Background: the door of a charcoal oven is lifted off with a bare hand. A moulded grip must stand clear of the hot sheet, and this part joins the two.

- Datum: the point midway between two M5 screws in the door, 41 mm apart on a level line. They come through from inside and take dome nuts, 8 mm across flats, on the outside.
- Grip: oval butt, 30 mm wide and 20 mm high, fixed by one M5 screw from behind with a 10 mm washer. Two pegs, 3 mm in diameter and 2 mm long, lie 7.5 mm above and below that screw and stop it turning.
- Hold the butt at least 30 mm off the door, and pass as little heat as possible.
- A badge begins 18 mm above the datum.
- Load: 15 N up or down, 40 mm out along the grip.
- Outdoors, in plain view; 50,000 a year.

Heat decides this part more than strength. A hat-shaped strip touches the door only at two flanges and leaves air between its legs. I choose stainless 304, which conducts about a third as well as mild steel and needs no paint.

It is 2 mm thick, 29 mm high and stands 32 mm off the door. Strength is ample: 15 x 40 / 10 = 60 N at the grip's screw bends the crown, across its holes, to about 31 MPa.

The crown is 25 mm wide, which leaves 21 mm inside for the grip's screw and washer. It has a 5.5 mm hole for that screw and two 3.4 mm holes for the pegs, which are as long as the sheet is thick. The flanges reach 52 mm overall, so a dome nut sits flat on each, clear of the bend.

The top edge is 14.5 mm above the datum, below the badge. The outer corners are rounded to R2, and tumbling dulls the edges, because fingers come near. A progressive die makes it.

The model, in CadQuery:

```python
"""Grip bracket. The origin is the datum, on the door's outer face; y points up and z away from the door."""

import cadquery as cq

BRACKET_T = 2
EDGE_R = 1
PEG_HOLE = 3.4
BRACKET_W = 52
BRACKET_H = 29
BRACKET_CROWN = 25
BRACKET_HOLES = 41
BRACKET_RISE = 32
GRIP_PEGS = 15
SCREW_HOLE = 5.5


def mirrored(half):
    """Points of the right half, then those of the left half, in one run."""
    return half + [(-x, y) for x, y in reversed(half) if x]


def hat(width, crown, rise, t):
    """Outline of a hat section that stands on its two flanges."""
    upper = mirrored([(width / 2, t), (crown / 2, t), (crown / 2, rise)])
    lower = mirrored([(width / 2, 0), (crown / 2 - t, 0), (crown / 2 - t, rise - t)])
    return upper + lower[::-1]


# Stands the grip off the hot door
bracket = (
    cq.Workplane("XZ")
    .polyline(hat(BRACKET_W, BRACKET_CROWN, BRACKET_RISE, BRACKET_T))
    .close()
    .extrude(BRACKET_H / 2, both=True)
)

# Bends: inner radius, then outer radius
bracket = bracket.edges("|Y and (not (<X or >X or <Z or >Z))").fillet(BRACKET_T)
bracket = bracket.edges("|Y and (<Z or >Z) and (not (<X or >X))").fillet(2 * BRACKET_T)

# Flange corners
bracket = bracket.edges("|Z and (<X or >X)").fillet(2 * EDGE_R)

screw_holes = (
    cq.Workplane("XY")
    .rarray(BRACKET_HOLES / 2, 1, 3, 1)
    .circle(SCREW_HOLE / 2)
    .extrude(BRACKET_RISE + 1)
)
peg_holes = (
    cq.Workplane("XY")
    .rarray(1, GRIP_PEGS, 1, 2)
    .circle(PEG_HOLE / 2)
    .extrude(BRACKET_RISE + 1)
)

result = bracket.cut(screw_holes).cut(peg_holes)
```
